The door handle of a benchtop steriliser sits in a pocket at the door's lower right corner, flush with the door when latched. Please design its grip. Sideways and depth sizes are from the upright latch shaft, heights from the bench.

- Pocket: left wall at 120.4 mm, roof at 83.6 mm, 26 mm radius between them. The back is 25 mm behind the shaft and the door's front 15 mm before it. The door's lower edge is at 23.5 mm; below and to the right the pocket is open.
- A fixed panel stands 16.5 mm to the right.
- Steel lever: 51 to 66 mm high, front face 3 mm before the shaft; from 26 mm left of the shaft it widens into an eye of 11 mm radius. It has 3.8 mm holes 34 and 89 mm to the left at 58.5 mm height, and an M3 thread in its underside, 10 mm left and 5 mm in front.
- The 14 mm shaft comes down through the pocket's roof.

Fingers reach in from below and pull forward with up to 100 N, 92.5 mm left. The left end swings out 32°. Yearly: 1,500.

Fingers need an edge to hook behind, and the steel lever needs a cover that passes the pull on. I mould the grip in ABS as a shell with 2.5 mm walls, open at the back.

- **Outline:** it leaves 2.9 mm to the pocket's left wall and 1.1 mm to its roof. The right end is rounded at 15 mm about the shaft, so it keeps 1.5 mm to the panel while it turns.
- **Lip:** the lower edge lies at 34 mm, 10.5 mm above the door's edge, which lets the fingers in. Only the right end reaches down to 25.5 mm, where the heel screw enters.
- **Posts and ribs:** two 7 mm posts meet the lever and take 3.5 mm screws. Two ribs at each post run from lip to top and lead the pull into the lever. At 1.5 mm they are thin enough not to sink the front face. The posts are not: with 2.2 mm of ABS round their holes they will leave marks there, and the heel screw's two 1.8 mm ribs may too. Before the mould is cut, run the posts' holes 1 mm deeper, into the front wall, thin those two ribs to 1.5 mm, raise the upper end of their centre lines by 0.15 mm so that their round ends still meet the lever, and grain the face to hide what is left.
- **Moulding:** the notches for shaft and heel screw are open to the back, and walls have 0.6° of draft, so the mould opens straight.

CAD program (build123d, mm):

```python
"""Grip. The latch shaft stands at x = 339, y = -47, not at the origin; y runs toward the back, z up from the bench."""

from math import radians, tan
from build123d import *

Y = Vector(0, 1, 0)
UP = (Align.CENTER, Align.CENTER, Align.MIN)
CUT = Mode.SUBTRACT
WIDTH = 490
TOP = 455
M3 = 3.4
FRONT = -62
DRAFT = 0.6
POCKET_R = 26
GRIP_X, GRIP_Z, GRIP_LIP, GRIP_STEP, GRIP_R, GRIP_WALL = 221.5, (25.5, 82.5), 34, 321, 15, 2.5
STUB = (329, -52)  # the screw head under the handle
LATCH = (339, -47)
SHAFT_D = 14
LEVER_T, LEVER_Z, LEVER_Y, LEVER_SCREW_X = 15, 51, (-50, -42), (250, 305)


def facing(point, way, x_dir=None):
    return Plane(Vector(point), x_dir=x_dir, z_dir=way).location if x_dir else Plane(Vector(point), z_dir=way).location


def front_view(y):
    """A sketch plane at y, with x to the right and z up; it looks toward the front."""
    return Plane.XZ.offset(-y)


def rods(d, way, length, points, mode=Mode.ADD):
    with Locations(*[facing(p, way) for p in points]):
        Cylinder(d / 2, length, align=UP, mode=mode)


def holes(d, way, depth, points):
    rods(d, way, depth, points, CUT)


def posts(d, way, length, points, draft=DRAFT, mode=Mode.ADD):
    """Drafted bosses, d across at the tip."""
    with Locations(*[facing(p, way) for p in points]):
        Cone(d / 2 + length * tan(radians(draft)), d / 2, length, align=UP, mode=mode)


def rib(start, end, root, tip, thick):
    """A drafted rib between two places (x, z), that stands from y = root toward the back."""
    with BuildSketch(front_view(root).reverse()) as foot:
        SlotArc(Edge.make_line(*(front_view(root).reverse().to_local_coords(Vector(x, root, z)) for x, z in (start, end))), thick)
    extrude(foot.sketch, tip - root, taper=DRAFT)


def grip_body(inset=0):
    with BuildPart() as part:
        left, right, rear = GRIP_X + inset, LATCH[0] + GRIP_R - inset, LATCH[1]
        low, high, lip, step = GRIP_Z[0] + inset, GRIP_Z[1] - inset, GRIP_LIP + inset, GRIP_STEP + inset
        with BuildSketch(front_view(rear)):
            with BuildLine():
                FilletPolyline((left, lip), (step, lip), (step, low), (WIDTH, low), (WIDTH, high), (left, high), close=True,
                               radius=[4 - inset, 3 + inset, 3 - inset, 1, 1, POCKET_R - 2.5 - inset])
            make_face()
        extrude(amount=GRIP_R - inset, taper=DRAFT)
        with BuildSketch(), Locations(LATCH):
            Circle(right - LATCH[0])
            Rectangle(WIDTH, 2 * (right - LATCH[0]), align=(Align.MAX, Align.CENTER))
        extrude(amount=TOP, mode=Mode.INTERSECT)
        if not inset:
            face = part.faces().filter_by(Plane.XZ).sort_by(Axis.Y)[0]
            fillet(face.edges().filter_by(lambda e: e.center().X < LATCH[0] - 0.1), 1.5)
    return part.part


with BuildPart() as part:
    add(grip_body())
    add(grip_body(GRIP_WALL), mode=CUT)
    # Seats of the lever, and slots for shaft and screw
    inner, z = FRONT + GRIP_WALL, LEVER_Z + LEVER_T / 2
    posts(7, Y, LEVER_Y[0] - inner, [(x, inner, z) for x in LEVER_SCREW_X])
    for x in (seat + side for seat in LEVER_SCREW_X for side in (-2.5, 2.5)):
        rib((x, GRIP_LIP + 1.5), (x, GRIP_Z[1] - 1.5), inner, LEVER_Y[0], 1.5)
    holes(2.8, Y, LEVER_Y[0] - inner, [(x, inner, z) for x in LEVER_SCREW_X])
    for x in (STUB[0] - 2.6, STUB[0] + 2.6):
        rib((x, GRIP_Z[0] + 1.5), (x, LEVER_Z - 0.9), inner, LATCH[1], 1.8)
    for at, d, z in ((LATCH, SHAFT_D + 1, GRIP_Z[1] - 4), (STUB, M3 - 0.2, GRIP_Z[0])):
        with BuildSketch(Plane.XY.offset(z)), Locations(at):
            Circle(d / 2)
            Polygon((-d / 2, 0), (d / 2, 0), (d / 2 + 0.1, 6), (-d / 2 - 0.1, 6), align=None)
        extrude(amount=4, mode=CUT)

result = part.part
```
